One swing of this blade cuts a tomato's stalk across the mouth of a suction nozzle. The mouth is a hardened ring, Ø31 inside, its centre 40 mm from the pivot and 50° round from the open blade; its flat face lies 0.1 mm under the blade. The blade is screwed on a Ø18 hub with three M3 threads, 6 mm from the pivot at 0, 160 and 250°. When open it lies in a sheath with a slot 2 mm high and 63 long, from 7 mm behind the pivot's line to 9.5 ahead. The motor gives 2 N m at most, and after 75° the blade must stop itself against the sheath's root, an edge of printed PETG at −60° that runs from 11.2 to 14 mm from the pivot. Sap and water are constant; each robot needs one, 100 a year.

The blade must stay sharp in wet sap, so I use stainless 420, 0.8 thick, laser-cut, hardened to 52 HRC and ground.

The mouth spans 24.5 to 55.5 mm from the pivot. The edge runs from 18 to 60, so it covers the mouth with room at both ends and still fits the sheath. The blade is 14 wide, and its back rests on the sheath's wall when open.

It cuts like scissors against the ring. All of the 20° bevel is therefore on the upper side, and the edge lies in the flat underside that passes over the ring.

A short tail reaches 14 mm from the pivot. Its leading side stands at −135°, so it meets the root at −60° after exactly 75°. At 2 N m its tip presses there with 143 N. On the 2.8 × 0.8 mm where they touch that is at least 64 MPa, and PETG yields at about 50, so the root would be dented. The edge has left the mouth after 62°, and the rest of the swing needs little torque. I therefore ask the motor's designer to set its driver to creep from 65° on, with 0.5 N m at most; its encoder counts the angle from the open stop. Even at the root's inner end that is only 45 N, or under 20 MPa, so the root holds and the tail can stay flat and short.

The three Ø3.4 holes follow the hub's uneven spacing. A blade turned over won't fit, so the bevel can't end up against the ring.

CAD program (FreeCAD, mm):

```python
"""Knife."""

import math
import FreeCAD as App
import Part
from FreeCAD import Vector

KNIFE_T = 0.8
KNIFE_L = 60
KNIFE_W = 14
KNIFE_HUB_D = 18
KNIFE_SCREW_R, KNIFE_SCREW_ANGLES = 6, (0, 160, 250)  # uneven, so that the blade fits one way only
KNIFE_SWING, TAIL_R, TAIL_STOP = 75, 14, -60  # the knife's tail meets its sheath at the end of the cut
CLEAR = {2.5: 2.9, 3: 3.4, 4: 4.5, 5: 5.5, 6: 6.6, 8: 9, 10: 11}


def polar(radius, angle):
    return radius * math.cos(math.radians(angle)), radius * math.sin(math.radians(angle))


KNIFE_SCREWS = [polar(KNIFE_SCREW_R, angle) for angle in KNIFE_SCREW_ANGLES]
KNIFE_EDGE, KNIFE_BEVEL = 18, 20


def prism(points, direction):
    points = [Vector(*p) for p in points]
    return Part.Face(Part.makePolygon(points + points[:1])).extrude(direction)


def knife_blank():
    up = Vector(0, 0, KNIFE_T)
    hub = Part.makeCylinder(KNIFE_HUB_D / 2 + 1, KNIFE_T)
    blade = prism([(0, -KNIFE_W / 2), (KNIFE_L - 10, -KNIFE_W / 2), (KNIFE_L, KNIFE_W / 2), (KNIFE_EDGE, KNIFE_W / 2), (KNIFE_EDGE, 3), (0, 3)], up)
    tail = prism([(0, 0), polar(TAIL_R, TAIL_STOP - KNIFE_SWING - 25), polar(TAIL_R, TAIL_STOP - KNIFE_SWING)], up)
    blank = hub.multiFuse([blade, tail]).removeSplitter()
    holes = [Part.makeCylinder(CLEAR[3] / 2, KNIFE_T + 2, Vector(x, y, -1)) for x, y in KNIFE_SCREWS]
    return blank.cut(holes)


run = KNIFE_T / math.tan(math.radians(KNIFE_BEVEL))
x = KNIFE_EDGE - 1
bevel = prism([(x, KNIFE_W / 2, 0), (x, KNIFE_W / 2, KNIFE_T), (x, KNIFE_W / 2 - run, KNIFE_T)], Vector(KNIFE_L, 0, 0))
knife = knife_blank().cut(bevel).removeSplitter()

result = knife
Part.show(result)
```
